- Sole of a suction pool cleaner. It turns shaking into small forward steps. Datum: floor under the chamber's centre; x across, y rearward, z up.
- Deck to grip: 2.5 mm thick, underside z 17, 297.8 mm wide, y -93.4 to 99.4, sides bowed. The housing wall stands 2 mm inside its edge. Free 4.1 mm holes at (±40, ±54).
- Chamber: 60 x 80 mm inside at the deck. An oscillator 57 mm wide strikes at y ±36.4, z 31, 600 cycles a minute; it needs soft stops.
- Front flap: 4 mm rod at y -91.2, z 14.7, held near x ±52; its 10.7 mm teeth, over x ±50, fold back 97 degrees.
- Side flaps: 4 mm studs at x ±113, y -55, 0, 62.
- Screw heads, 5.5 mm, pass at (±95, -48) and (±100, 54).
- Load 20 N, overloads likely; vinyl floors, sand, chlorine.
- Width 270 to 340 mm; 40,000 a year.

The pad must grip a liner without marking it, flex at every blow and cushion the oscillator. One injection moulding in soft TPU does all three.

Ten rows of fins at 17 mm pitch hang 14 mm below the sole. They taper from 2.4 to 1.6 mm and lean 8 to 12 degrees rearward, so they give one way and grip the other. The last row runs right across and closes the suction area. Hollow toes end 4 mm above the floor and front blocks 3.5 mm, and these take an overload.

The rim's lip reaches 1.7 mm over the deck's edge and is stretched on, without screws. Four barbed studs in the free holes hold the sole up round the mouth. The two buffers are 54 mm wide and 3.6 mm thick, and lean against the chamber's end walls. The flap's rod lies in open seats which the deck shuts.

The part in CadQuery (millimetres):

```python
"""Foot pad."""

from math import cos, radians, sin, sqrt, tan
import cadquery as cq

WALL, DRAFT = 2.5, 0.5
FOOT_W, FOOT_FRONT, FOOT_REAR = 305, -97, 103
SIDE_R, WIDEST_Y, FRONT_R, REAR_R = 420, 40, 34, 30
SOLE_Z, DECK_Z, RIM_Z = 14, 17, 23.5
DECK_TOP = DECK_Z + WALL
DECK_INSET, RIM_LIP_INSET = 3.6, 5.3
FIN_Y, FIN_PITCH, FIN_ROWS = -74, 17, 10
FIN_X, FIN_T, FIN_SLANT = (50, 108), (2.4, 1.6), (8, 12)  # inner and outer end; root and tip; front and rear row, from the vertical
TOE_Z, BLOCK_Z = 4, 3.5  # the fins reach this far below the toes and the blocks: room for their flex and their wear
TOE_L, TOE_W, TOE_INSET, TOE_WALL = 20, 13.5, 1.6, 2.8
BLOCKS_X, BLOCK_Y, BLOCK_T = ((60.5, 85.2), (86.4, 113.5)), -91.7, 5.8
LUGS = ((61.5, FOOT_FRONT, 0), (121, -92.7, 29))  # x, y and turn of the lugs on the rim
LUG_Z, LUG_SIZE = SOLE_Z + 1.2, (7, 1.8, 3.5)
TOOTH_Z = 4
HINGE_Y = -91.2
HINGE_Z = 14.7
HINGE_D = 4
EYE_X = (50.2, 54.6)
EYE_R = 5.5
FLAP_X = 113
FLAP_STUDS_Y, STUD_D, PAD_STUDS = (-55, 0, 62), 4, [(x, y) for x in (40, -40) for y in (54, -54)]
HOUSING_SCREWS = [(side * x, y) for side in (1, -1) for x, y in ((95, -48), (100, 54))]
CHAMBER_W = 60.8
CHAMBER_L = 80.8
SWING = 15
VANE_W, VANE_R, VANE_T, VANE_DROP, VANE_ARC = 57.2, 24, 7.6, 35.5, (0, 180)
BUFFER_W, BUFFER_Z = 54, 40


def slope(height, angle=DRAFT):
    return height * tan(radians(angle))


def on_circle(r, angle):
    return r * cos(radians(angle)), r * sin(radians(angle))


def steps(a, b, count):
    return [a + (b - a) * k / (count - 1) for k in range(count)]


def both_sides(x, y):
    return [(x, y), (-x, y)]


def level(z):
    return cq.Workplane("XY", origin=(0, 0, z))


def foot_plan(inset):
    """Outline of the foot, drawn in by inset: straight ends, bowed sides, round corners."""
    right = [(side_x(y, inset), y) for y in (FOOT_FRONT + inset, WIDEST_Y, FOOT_REAR - inset)]
    left = [(-x, y) for x, y in reversed(right)]
    return (
        cq.Sketch()
        .arc(*right)
        .segment(right[-1], left[0])
        .arc(*left)
        .segment(left[-1], right[0])
        .assemble()
        .vertices("<Y")
        .fillet(FRONT_R - inset)
        .reset()
        .vertices(">Y")
        .fillet(REAR_R - inset)
        .reset()
    )


def side_x(y, inset):
    return FOOT_W / 2 - SIDE_R + sqrt((SIDE_R - inset) ** 2 - (y - WIDEST_Y) ** 2)


def fin_section(y, slant):
    """Section of a fin that hangs from the sole and slants rearward."""
    (root, tip), end = (t / 2 for t in FIN_T), y + slope(SOLE_Z, slant)
    return [(y - root, SOLE_Z), (end - tip - 0.1, 0.6), (end - tip + 0.6, 0), (end + tip, 0), (y + root, SOLE_Z)]


def vane_reach(side):
    """How far the oscillator's tip swings to the rear (1) or the front (-1)."""
    x, y = on_circle(VANE_R, VANE_ARC[side < 0])
    swing = radians(side * SWING)
    return x * cos(swing) - (y - VANE_DROP) * sin(swing) + side * (VANE_T / 2 + slope(VANE_W / 2))


def stud():
    """A barbed stud that buttons through the chassis."""
    r = STUD_D / 2
    return (
        cq.Workplane("XZ")
        .polyline([(0, SOLE_Z), (r, SOLE_Z), (r, DECK_TOP), (r + 0.7, DECK_TOP), (1, DECK_TOP + 4), (0, DECK_TOP + 4)])
        .close()
        .revolve(360, (0, 0, 0), (0, 1, 0))
    )


rows = [(FIN_Y + k * FIN_PITCH, slant) for k, slant in enumerate(steps(*FIN_SLANT, FIN_ROWS))]
toes = [(side_x(y, TOE_INSET) - TOE_L / 2 - {0: 5.5, FIN_ROWS - 1: 1.5}.get(k, 0), y) for k, (y, _) in enumerate(rows)]
toe_points = [p for x, y in toes for p in both_sides(x, y)]

# sole and rim; the rim's lip grips the edge of the chassis
pad = (
    level(SOLE_Z)
    .placeSketch(foot_plan(0))
    .extrude(RIM_Z - SOLE_Z, taper=1)
    .faces(">Z")
    .edges()
    .fillet(1.8)
    .faces("<Z")
    .edges()
    .chamfer(0.7)
)
pad = pad.cut(level(DECK_Z).placeSketch(foot_plan(DECK_INSET)).extrude(WALL))
pad = pad.cut(level(DECK_TOP).placeSketch(foot_plan(RIM_LIP_INSET)).extrude(RIM_Z))
lug = level(LUG_Z).rect(*LUG_SIZE[:2]).extrude(LUG_SIZE[2], taper=5).faces(">Z").edges("|Y").fillet(1.2)
for x, y, turn in LUGS:
    for side in (1, -1):
        pad = pad.union(lug.rotate((0, 0, 0), (0, 0, 1), side * turn).translate((side * x, y, 0)))

# wide blocks at the front
for x0, x1 in BLOCKS_X:
    blocks = (
        level(SOLE_Z)
        .pushPoints(both_sides((x0 + x1) / 2, BLOCK_Y))
        .placeSketch(cq.Sketch().rect(x1 - x0, BLOCK_T).vertices().fillet(2.5).reset())
        .extrude(BLOCK_Z - SOLE_Z, taper=4)
        .faces("<Z")
        .edges()
        .fillet(1.5)
    )
    pad = pad.union(blocks)

# eyes of the front flap, with seats that the chassis closes, and the window that the flap folds into
eyes = (
    cq.Workplane("YZ", origin=(EYE_X[0], 0, 0))
    .moveTo(HINGE_Y - EYE_R, HINGE_Z)
    .threePointArc((HINGE_Y, HINGE_Z - EYE_R), (HINGE_Y + EYE_R, HINGE_Z))
    .close()
    .extrude(EYE_X[1] - EYE_X[0])
    .mirror("YZ", union=True)
)
pad = pad.union(eyes)
seat, up = HINGE_D / 2 + 0.15, DECK_Z - HINGE_Z
seats = (
    cq.Workplane("YZ", origin=(0, HINGE_Y, HINGE_Z))
    .moveTo(-seat, 0)
    .threePointArc((0, -seat), on_circle(seat, -35))
    .lineTo(seat / cos(radians(35)) + slope(up, 35), up)
    .lineTo(-seat, up)
    .close()
    .extrude(EYE_X[1], both=True)
)
pad = pad.cut(seats)
window = cq.Workplane("XY", origin=(0, HINGE_Y - seat, SOLE_Z)).box(
    2 * EYE_X[0], seat + HINGE_Z - TOOTH_Z + 1, DECK_Z - SOLE_Z, centered=(True, False, False)
)
pad = pad.cut(window)

# rows of slanted fins that flex and carry the head; the last runs right across, and closes the suction channel
fins = cq.Workplane("YZ", origin=(FIN_X[0], 0, 0))
for y, slant in rows[:-1]:
    fins = fins.polyline(fin_section(y, slant)).close()
pad = pad.union(fins.extrude(FIN_X[1] - FIN_X[0]).mirror("YZ", union=True))
last_fin = cq.Workplane("YZ", origin=(-FIN_X[1], 0, 0)).polyline(fin_section(*rows[-1])).close().extrude(2 * FIN_X[1])
pad = pad.union(last_fin)

# a hollow round toe ends each row, and keeps the fins from folding over
ends = (
    level(SOLE_Z)
    .pushPoints(toe_points)
    .slot2D(TOE_L, TOE_W)
    .extrude(TOE_Z - SOLE_Z, taper=1)
    .faces("<Z")
    .edges()
    .fillet(3)
)
pad = pad.union(ends)
hollows = (
    level(DECK_Z)
    .pushPoints(toe_points)
    .slot2D(TOE_L - 2 * TOE_WALL, TOE_W - 2 * TOE_WALL)
    .extrude(TOE_Z + 3.5 - DECK_Z, taper=3)
)
pad = pad.cut(hollows)

# mouth, and the two buffers that the oscillator strikes
mouth = cq.Workplane("XY", origin=(0, (vane_reach(1) + vane_reach(-1)) / 2, SOLE_Z)).box(
    CHAMBER_W, vane_reach(1) - vane_reach(-1), 2 * WALL + 2
)
pad = pad.cut(mouth)
for side in (1, -1):
    back = side * (CHAMBER_L / 2 - 0.4)
    buffer = cq.Workplane("XY", origin=(0, (vane_reach(side) + back) / 2, DECK_Z)).box(
        BUFFER_W, abs(back - vane_reach(side)), BUFFER_Z - DECK_Z, centered=(True, True, False)
    )
    pad = pad.union(buffer)

# studs that hold the sole up round the mouth, and holes for the housing's screws and the flaps' studs
for x, y in PAD_STUDS:
    pad = pad.union(stud().translate((x, y, 0)))
pad = pad.cut(level(SOLE_Z).pushPoints(HOUSING_SCREWS).circle(9 / 2).extrude(DECK_Z - SOLE_Z))
flap_holes = (
    level(SOLE_Z)
    .pushPoints([p for y in FLAP_STUDS_Y for p in both_sides(FLAP_X, y)])
    .circle((STUD_D + 0.1) / 2)
    .extrude(DECK_Z - SOLE_Z)
)
pad = pad.cut(flap_holes)

result = pad
```
